A telescope's camera head hangs in the middle of a square frame on four pairs of thin carbon rods. This piece gathers one pair and joins it to the screw that pulls it tight.

Distances run outward from the telescope's axis. The two rods are 10 mm in diameter and end at 276 mm, 6.6 mm either side of the screw's line. They slope toward each other by 5.4° each, so that their lines meet the screw's line at 345 mm, inside the frame's corner. The M6 screw comes inward along that line and ends at about 290 mm. A nut on the frame's corner reaches in to 319 mm. Light passes out to 255 mm, so stay outside that.

Allow for a pull of 300 N: the head weighs 60 N and the rest covers the pretension. Nights go down to −15 °C, with dew. Four per telescope, 24 a year.

Carbon rods can't be threaded, so they are bonded into sockets and the screw gets a thread in metal. Aluminium 6061 is light and easy to drill; at 24 a year I mill the piece from 14 mm flat bar and drill it in a jig, which holds the two slopes.

The sockets are 10.1 mm, for a thin glue line, and 14 mm deep. Each bonds about 410 mm² of rod, so half of 300 N makes 0.37 MPa. The two rods share a straight pull evenly, so it doesn't bend the screw.

When the telescope points straight up, the head's weight lies across the four screws, 15 N on each, and one rod of each pair is above the other. At 5.4° that adds up to 15 / (2 × sin 5.4°) = 80 N to one rod's 120 N of pretension. The 200 N make 0.49 MPa in its socket, where epoxy holds 10 MPa or more. The 15 N also bend the screw: the rods' lines meet 45 mm beyond this piece, which makes up to 0.68 N m where the screw enters it, or 63 MPa in the 4.77 mm root of the thread. A steel screw bears that easily.

The body runs from 263 to 300 mm: outside the light, and with 19 mm left to the nut for tightening. It tapers from 32 mm high at the sockets to 14 mm at the screw, following the rods. The M6 thread is 13 mm deep, and the screw uses 10. Black anodising keeps stray light down.

The model, in FreeCAD:

```python
"""Clevis."""

import math
import FreeCAD as App
import Part
from FreeCAD import Vector


def tan(angle):
    return math.tan(math.radians(angle))


ROD_D = 10
GLUE = 0.1
VANE_T = 14
ROD_IN, ROD_OUT, CLEVIS_FROM, CLEVIS_TO = (51, 28), (277, 6.5), 263, 300
PITCH = {3: 0.5, 4: 0.7, 5: 0.8, 6: 1, 8: 1.25, 10: 1.5, 12: 1.75, 16: 2}
X = Vector(1, 0, 0)


def hole(start, along, d, depth, **more):
    """A row of a hole table: a drilled hole, with its full diameter to that depth."""
    return dict(at=Vector(start), along=Vector(along).normalize(), d=d, depth=depth, **more)


def tapped(start, along, size, length, pitch=None):
    pitch = pitch or PITCH[size]
    return hole(start, along, round(size - pitch, 1), length + 3 * pitch, tap=size, tap_depth=length)


def drill(body, holes):
    """Cuts the holes of a table, each with the drill's point; threads stand at their major diameter."""
    for h in holes:
        r = h["d"] / 2
        start, along = h["at"], h["along"]
        mouth = start - along * 4
        tools = [
            Part.makeCylinder(r, h["depth"] + 4, mouth, along),
            Part.makeCone(r, 0, r / tan(59), start + along * h["depth"], along),
        ]
        if "tap" in h:
            tools.append(Part.makeCylinder(h["tap"] / 2, h["tap_depth"] + 4, mouth, along))
        body = body.cut(tools[0].multiFuse(tools[1:]))
    return body.removeSplitter()


def rod_line(side, x):
    """Where a spider rod passes radius x, and its way outward; z is measured from the screw's line."""
    inner, outer = (Vector(r, 0, side * z) for r, z in (ROD_IN, ROD_OUT))
    return inner + (outer - inner) * ((x - inner.x) / (outer.x - inner.x)), (outer - inner).normalize()


CLEVIS_HOLES = [hole(*rod_line(side, CLEVIS_FROM), ROD_D + GLUE, ROD_OUT[0] - CLEVIS_FROM) for side in (-1, 1)] + [tapped((CLEVIS_TO, 0, 0), -X, 6, 13)]


def clevis_outline():
    half = [(CLEVIS_FROM, 16), (ROD_OUT[0] + 4, 14), (CLEVIS_TO, 7)]
    points = [Vector(x, -VANE_T / 2, -z) for x, z in half] + [Vector(x, -VANE_T / 2, z) for x, z in half[::-1]]
    return Part.Face(Part.makePolygon(points + points[:1]))


clevis = clevis_outline().extrude(Vector(0, VANE_T, 0))
corners = [e for e in clevis.Edges if e.BoundBox.YLength > VANE_T / 2]
clevis = clevis.makeFillet(1.5, corners)
clevis = drill(clevis, CLEVIS_HOLES)

result = clevis
Part.show(result)
```
